A drone's folding arm is kept open by sprung pins, and each pin needs a guide that also keeps it from flying out. That guide is your part: 12,000 a year.

Taking the arm's side face as datum:
- The guide sits in a 7.0 mm hole in glass-filled nylon, flush with the face. Behind it the hole goes on, slightly tapered.
- The pin is stainless steel, 4.92 mm in diameter, and slides 4.1 mm.
- The pin's collar, 6.6 mm across, must come to rest 3.5 mm below the face. A spring holds it there with 2 N.

The arm's weight can put 70 N sideways on one pin, about 1.5 mm outside the face, where the pin stands in the hinge's cheek. Fingers work it daily, in dust and pesticide, and nobody will grease it.

This guide has to slide dry against stainless steel and stay put in plastic. Brass C360 does not gall on the pin, resists the wet and turns quickly, so the bush is turned, knurled and reamed from bar in one chucking.

The bore is 5.0 mm, which leaves the pin 0.08 mm of play: free with some dirt, yet without much rattle. The length is 3.5 mm, so with the outer end flush the inner end stops the collar where it should. Spread over 5 x 3.5 mm, 70 N is a mean pressure of 4 MPa. But the load acts 3.25 mm from the middle of the bush and tips the pin, so at the outer edge the pressure rises to about 4 x (1 + 6 x 3.25 / 3.5) = 26 MPa. That is still low for brass, which yields above 120 MPa.

Outside it measures 7.08 mm over the knurl, 0.08 mm more than the hole. The knurl bites into the nylon and holds against the spring's 2 N and the knock of the returning collar. The inner end tapers by 0.3 mm a side over 0.6 mm, so that the bush starts straight when it is pressed in.

The model, in build123d:

```python
"""Lock bush. z = 0 is the outer end, flush with the arm's side face, and z runs into the arm. The knurl isn't drawn."""

from build123d import *

LOCK_D = 5
LOCK_BORE = 7
LOCK_BUSH = 3.5


def outline(*corners):
    """A flat outline through corners (u, v), or (u, v, radius) where they are rounded."""
    area = sum(a[0] * b[1] - a[1] * b[0] for a, b in zip(corners, corners[1:] + corners[:1]))
    with BuildSketch(mode=Mode.PRIVATE) as flat:
        Polygon(*[c[:2] for c in (corners if area > 0 else corners[::-1])], align=None)
        for u, v, radius in (c for c in corners if len(c) == 3):
            fillet(flat.vertices().sort_by_distance((u, v, 0))[0], radius)
    return flat.sketch


def turned(*corners, at=(0, 0, 0), mode=Mode.ADD):
    """Revolves corners (r, z) about an upright axis."""
    add(Pos(at) * Solid.revolve(Plane.YZ * outline(*corners).face(), 360, Axis.Z), mode=mode)


def lock_bush_profile():
    r = LOCK_BORE / 2 + 0.04
    return [(LOCK_D / 2, LOCK_BUSH), (r - 0.3, LOCK_BUSH), (r, LOCK_BUSH - 0.6), (r, 0), (LOCK_D / 2, 0)]


with BuildPart() as bush:
    turned(*lock_bush_profile())

result = bush.part
```
